To empty a glass fermenter without opening it, culture is drawn from just above the floor through a thin tube that stays in the vessel during steaming at 121 °C and for weeks of culture. From the vessel's axis and inside floor, the tube's neck has its mouth 90.5 mm out and 282 mm up, leans outward by 30° and is 18 mm in bore; a soft stopper with a 2.5 mm hole fills its upper 18 mm, and stopper and screw cap are slid on from outside once the tube is in. Inside, mixing discs of 32 mm radius move 3 mm up and down about heights of 37, 92 and 147 mm, the floor is flat to 37 mm radius, and the wall stands at 54 mm up to a height of 111 mm and widens above; one per vessel makes 200 a year.

A straight tube through this neck would run into the top disc. It has to turn downward between discs and glass, and its outer end must let stopper and cap slide over it.

I use 316L tube, 3 mm outside with a 0.4 mm wall, which resists culture media and steam. The stopper's 2.5 mm hole grips it. The 2.2 mm bore carries the culture.

The tube runs straight for 42 mm below the mouth, well past the stopper, and then bends outward by 22°. That leaves a lean of 8° for the last 238 mm. It passes the lowest disc with 5 mm to spare and the glass with about 3 mm.

The tip ends 34.5 mm from the axis, over the flat floor and about 4.5 mm above it. At most π × 5.4² × 0.45 = 41 ml stays behind.

The bend radius is 15 mm, five tube diameters, so the thin wall does not kink. The outer 105 mm are straight, for stopper and cap.

The part in OpenSCAD (millimetres):

```openscad
// Harvest cannula. The origin is the centre of the neck's mouth; z runs outward
// along the neck's axis, and +x points away from the vessel's axis.

$fn = 96;

CANNULA_D = 3;
CANNULA_WALL = 0.4;
CANNULA_R = 15;
HARVEST_WET = [42, 22, 238];  // straight, bend angle, straight beyond the bend
HARVEST_DRY = 105;
eps = 0.01;

// From the wet end to the dry end; the wet end bends toward +x.
module cannula_path(d, over = 0) {
    straight = HARVEST_WET[0];
    a = HARVEST_WET[1];

    translate([0, 0, -straight - eps])
        cylinder(d = d, h = straight + HARVEST_DRY + eps + over);

    translate([CANNULA_R, 0, -straight])
        rotate([90, 0, 0])
            rotate(180) {
                rotate_extrude(angle = a)
                    translate([CANNULA_R, 0])
                        circle(d = d);
                rotate(a)
                    translate([CANNULA_R, -eps, 0])
                        rotate([-90, 0, 0])
                            cylinder(d = d, h = HARVEST_WET[2] + eps + over);
            }
}

module cannula() {
    difference() {
        cannula_path(CANNULA_D);
        cannula_path(CANNULA_D - 2 * CANNULA_WALL, over = eps);
    }
}

cannula();
```
